Between an excavator and its paving clamp hang two crossed swing joints. This part is the axle of each joint, and it also sets how stiffly the joint swings.

- Stack to pass through: 102.4 mm long, with 25 mm bores. In one joint it is a 73 mm lug between 12.7 mm plates; in the other an 82.5 mm boss between 7.9 mm plates. A 2 mm friction washer lies on each side of the middle piece.
- Load: 13.4 kN across the axle, shock included.
- Swing: 35 degrees each way, many times an hour.
- One mechanic must be able to adjust the squeeze on the friction washers with spanners.
- Loss of the adjustment must not let the axle fall out.
- Outdoors. 300 a year.

The middle piece spreads its load along the axle, so the bending moment is about 13.4 kN × 13.3 mm = 178 Nm. On a 24.9 mm shank that is about 117 MPa, which suits C45, turned from bar.

The shank is 101.5 mm long, 0.9 mm short of the stack. An M20 nut therefore squeezes the plates and friction washers, and doesn't lock on the shoulder while the friction washers are fresh. Once the two have worn by 0.9 mm together, the nut's washer meets the shoulder and tightening adds no more squeeze, so new friction washers must go in before then. The shank still reaches 7 mm into the thinner outer plate, so the thread carries no load there.

The head is milled to a 32 mm hexagon, to hold while the nut is set. Two washers and a locknut end 132.4 mm from the head. A 4 mm cross hole at 136 mm takes a spring pin, which stops a loosened nut from leaving. The part is zinc-plated.

The model, in build123d:

```python
"""Gimbal pin."""

import math
from build123d import *

PLAY = 0.1  # comes off every pin
GIMBAL_PIN_D = 25
GIMBAL_HEAD_D, GIMBAL_HEAD_AF, GIMBAL_HEAD_H, GIMBAL_SHANK, GIMBAL_PIN_L = 38, 32, 10, 101.5, 144
KEEPER_D = 4
KEEPER_AT = 136


def outline(points, r=0.0):
    """A face through corner points; a point's third number is its own corner radius."""
    corners, places = [], [Vector(*p[:2]) for p in points]
    for k, p in enumerate(places):
        radius = points[k][2] if len(points[k]) > 2 else r
        a, b = (places[k - 1] - p).normalized(), (places[(k + 1) % len(places)] - p).normalized()
        half = math.acos(a.dot(b)) / 2
        cut = radius / math.tan(half)
        corners.append((p + a * cut, p + (a + b).normalized() * (radius / math.sin(half) - radius), p + b * cut) if radius else (p, p, p))
    return closed(corners)


def closed(corners):
    edges = []
    for (start, middle, end), following in zip(corners, corners[1:] + corners[:1]):
        if (end - start).length > 1e-6:
            edges.append(Edge.make_three_point_arc(start, middle, end))
        if (following[0] - end).length > 1e-6:
            edges.append(Edge.make_line(end, following[0]))
    face = Face(Wire(edges))
    return face if face.normal_at().Z > 0 else -face


def along(point, way):
    """A place at point whose z axis looks along way."""
    return Location(Plane(origin=point, z_dir=way))


def bore(d, point, way, depth):
    """A plain hole from point, along way, in the part that is open."""
    with Locations(along(point, way)):
        Cylinder(d / 2, depth, align=UP, mode=Mode.SUBTRACT)


UP = (Align.CENTER, Align.CENTER, Align.MIN)
PX = (1, 0, 0)


def turned_gimbal_pin():
    head, shank, end = GIMBAL_HEAD_D / 2, (GIMBAL_PIN_D - PLAY) / 2, GIMBAL_PIN_L
    with BuildPart() as part:
        with BuildSketch(Plane.XZ):
            add(outline([(0, -GIMBAL_HEAD_H), (head - 2, -GIMBAL_HEAD_H), (head, 2 - GIMBAL_HEAD_H), (head, 0), (shank, 0), (shank, GIMBAL_SHANK - 0.5),
                         (shank - 0.5, GIMBAL_SHANK), (10, GIMBAL_SHANK), (10, end - 1.5), (8.5, end), (0, end)]))  # M20 end
        revolve(axis=Axis.Z)
    return part.part


with BuildPart() as part:
    add(turned_gimbal_pin())
    with BuildSketch():  # spanner flats
        Circle(GIMBAL_HEAD_D)
        RegularPolygon(GIMBAL_HEAD_AF / 2, 6, major_radius=False, mode=Mode.SUBTRACT)
    extrude(amount=-GIMBAL_HEAD_H, mode=Mode.SUBTRACT)
    bore(KEEPER_D, (-GIMBAL_PIN_D, 0, KEEPER_AT), PX, 2 * GIMBAL_PIN_D)

result = part.part
```
